A drone's pilot should see a soft blue line on its back, lit by small lamps on a circuit board inside. This part is that line.

Datum: middle of the window at the cover's outer face, z outward.
- The window is a slot with round ends, 23 x 4.2 mm at its inner edge, and opens outward by 5° on each side.
- Its inner edge lies at z -1.6 mm. Round it the cover has a flat seat, 25.4 x 6.6 mm, facing inward.
- The lamps' board lies about 12 mm below the datum; keep the part above z -6 mm.
- It is fitted from inside, before the cover goes on, and must not come out through the window.
- Nothing may stand proud of the cover, where it would catch in a bag.
- 50,000 pieces a year.

It has to pass light and survive knocks in a bag, so it is moulded in blue-tinted polycarbonate, which is tougher than acrylic. The grade must be a light-diffusing one: through a clear one the lamps would show as dots, not as a soft line.

The raised face is 22.7 x 3.9 mm and leaves 0.15 mm all round at the window's inner edge. The two taper apart, so the gap that shows outside is about 0.3 mm. It ends just below the cover's surface, so it doesn't catch. A flange of 25.4 x 6.6 mm, 1.1 mm thick, fills the seat behind the window: it can't pass outward, and it gives the glue its area. A push from outside is carried by that glue alone.

From behind, the strip is hollowed to a 20.6 x 1.8 mm trough. That leaves a face 1.2 mm thick, close to the flange's thickness, so it cools evenly without sink marks in the visible side. Its sides taper by 1 to 2° for release from the mould.

The model, in build123d:

```python
"""Light strip."""

from build123d import *

WALL = 1.2
THIN = 1.1
DRAFT = 0.6
STRIP = (23, 4.2)
STRIP_DEPTH = 1.6
STRIP_FLANGE = 1.2
FIT = 0.15


def outline(points):
    """A sketch of straight sides; a point marked "arc" is the middle of an arc between its neighbours."""
    with BuildSketch() as sketch:
        with BuildLine():
            for a, b, c in zip(points[-1:] + points, points, points[1:] + points[:1]):
                if len(b) > 2:
                    ThreePointArc(a, b[:2], c)
                elif len(c) == 2:
                    Line(b, c)
        make_face()
    return sketch.sketch


def prism(shape, z0, z1, slope=DRAFT, plane=Plane.XY):
    """An outline or sketch that holds at z0 and narrows by its draft toward z1."""
    root = plane.offset(z0)
    with BuildPart() as part:
        with BuildSketch(root):
            add(outline(shape) if isinstance(shape, list) else shape)
        extrude(amount=z1 - z0)
        if slope:
            sides = [f for f in part.faces() if abs(f.normal_at().dot(root.z_dir)) < 0.5]
            draft(sides, root, slope if z1 > z0 else -slope)
    return part.part


def slot(length, width, x=0, y=0):
    with BuildSketch() as sketch, Locations((x, y)):
        SlotOverall(length, width)
    return sketch.sketch


def cut(*shapes):
    for shape in shapes:
        add(shape, mode=Mode.SUBTRACT)


with BuildPart() as strip:
    add(prism(slot(STRIP[0] - 2 * FIT, STRIP[1] - 2 * FIT), -STRIP_DEPTH, -0.1, 1))
    add(prism(slot(STRIP[0] + 2 * STRIP_FLANGE, STRIP[1] + 2 * STRIP_FLANGE), -STRIP_DEPTH, -STRIP_DEPTH - THIN, 1))
    cut(prism(slot(STRIP[0] - 2 * WALL, STRIP[1] - 2 * WALL), -STRIP_DEPTH - THIN, -WALL - 0.1, 2))

result = strip.part
```
